- Closes the top of a walking robot's open frame and ties its six hip servos together.
- Datum: trunk centre; x right, y forward. The underside rests on the frame and on the servos' upper flanges, all at one level.
- Frame edge: x ±45 along the sides, out to ±61.3 at the middle hips, y −102 to 104, with slanted corners.
- Servo axes at (±60,±120), facing 45° outward, and (±100,0). M2 screws 6.5 and 30.5 inboard, ±13.5 across. A panel 19.6 wide stands 3 above each flange, from the axis to 33 inboard.
- M3 screws pass through at (±36,−78), (±52,12), (±22,40.5) and (±14,96).
- Power leads rise at (±34,6); air and a converter lead rise at (±34,72).
- Each hip pulls or pushes in the plane with up to 160 N.
- Ten a year.

All the seats are at one level and the load lies in the plane, so a flat sheet does the job. It is laser-cut from 2 mm acetal, which needs no tooling and puts every servo hole in place in one cut.

At each hip the plate runs out as a fork round the servo's raised panel. The slot is 20.2 mm wide and leaves two rails of 6.4 mm. At the 2.4 mm screw holes the rails keep 2 × 4 × 2 = 16 mm², so 160 N gives 10 MPa.

Three windows lie on the centre line. The 84 mm wide one passes the power leads on both sides. Two small ones, 14 x 20 mm, pass air and the converter's lead. Their corners have a 5 mm radius, so that no crack starts there.

The part in CadQuery (millimetres):

```python
"""Deck."""

import cadquery as cq

HIP_X = 60
HIP_Y = 120
MID_HIP_X = 100
LEGS = {"right front": (HIP_X, HIP_Y, 45, 1, -34, 0), "right middle": (MID_HIP_X, 0, 0, 1, -40, -3), "right rear": (HIP_X, -HIP_Y, -45, 1, -2, 3),
        "left front": (-HIP_X, HIP_Y, 135, -1, 63, -2), "left middle": (-MID_HIP_X, 0, 180, -1, 15, 0), "left rear": (-HIP_X, -HIP_Y, 225, -1, -65, -2)}
M2_HOLE = 2.4
M3_HOLE = 3.4
SERVO_TAIL = 38.4
FLANGE_SPAN = (-35, -2.5)
FLANGE_ROW, FLANGE_HOLES = 13.5, (-6.5, -14.5, -22.5, -30.5)
PANEL_END = -33
HUB_R = 11.5
RAIL_IN = 10.1
RAIL_OUT = 16.5
DECK_T = 2
CHASSIS_REAR, CHASSIS_FRONT, CHASSIS_HALF = -102, 104, 45
CHASSIS_PLAN = [(23.3, CHASSIS_REAR), (CHASSIS_HALF, -80.3), (CHASSIS_HALF, -33.3), (61.3, -17), (61.3, 17), (CHASSIS_HALF, 33.3), (CHASSIS_HALF, 80.3), (21.3, CHASSIS_FRONT)]
YAW_SCREWS = (FLANGE_HOLES[0], FLANGE_HOLES[3])
SHELL_POSTS, HOUSING_POSTS = [(36, -78), (52, 12)], [(22, 40.5), (14, 96)]
DECK_WINDOWS = [(0, -52, 54, 76), (0, 6, 84, 26), (0, 66, 30, 48), (34, 72, 14, 20), (-34, 72, 14, 20)]  # x, y, width, length


def mirrored(half):
    """Points on the right, then their twins on the left."""
    return [*half, *[(-x, y) for x, y in reversed(half)]]


def hip_place(leg, part):
    x, y, angle = LEGS[leg][:3]
    return part.rotate((0, 0, 0), (0, 0, 1), angle).translate((x, y, 0))


def tongue():
    """The forked seat of one yaw servo's flange."""
    seat = (
        cq.Workplane("XY", origin=(FLANGE_SPAN[1] - SERVO_TAIL, 0, 0))
        .box(SERVO_TAIL, 2 * RAIL_OUT, DECK_T, centered=(False, True, False))
        .edges("|Z and >X")
        .fillet(3)
    )
    slot = cq.Workplane("XY", origin=(PANEL_END - 0.3, 0, 0)).box(SERVO_TAIL, 2 * RAIL_IN, DECK_T, centered=(False, True, False))
    hub = cq.Workplane("XY").circle(HUB_R).extrude(DECK_T)
    screws = (
        cq.Workplane("XY")
        .pushPoints([(x, y) for x in YAW_SCREWS for y in (-FLANGE_ROW, FLANGE_ROW)])
        .circle(M2_HOLE / 2)
        .extrude(DECK_T)
    )
    return seat.cut(slot).cut(hub).cut(screws)


deck = cq.Workplane("XY").polyline(mirrored(CHASSIS_PLAN)).close().extrude(DECK_T)
for leg in LEGS:
    deck = deck.union(hip_place(leg, tongue()))
for x, y, width, length in DECK_WINDOWS:
    window = cq.Workplane("XY").center(x, y).rect(width, length).extrude(DECK_T).edges("|Z").fillet(5)
    deck = deck.cut(window)
posts = cq.Workplane("XY").pushPoints(mirrored(SHELL_POSTS + HOUSING_POSTS)).circle(M3_HOLE / 2).extrude(DECK_T)
deck = deck.cut(posts)

result = deck
```
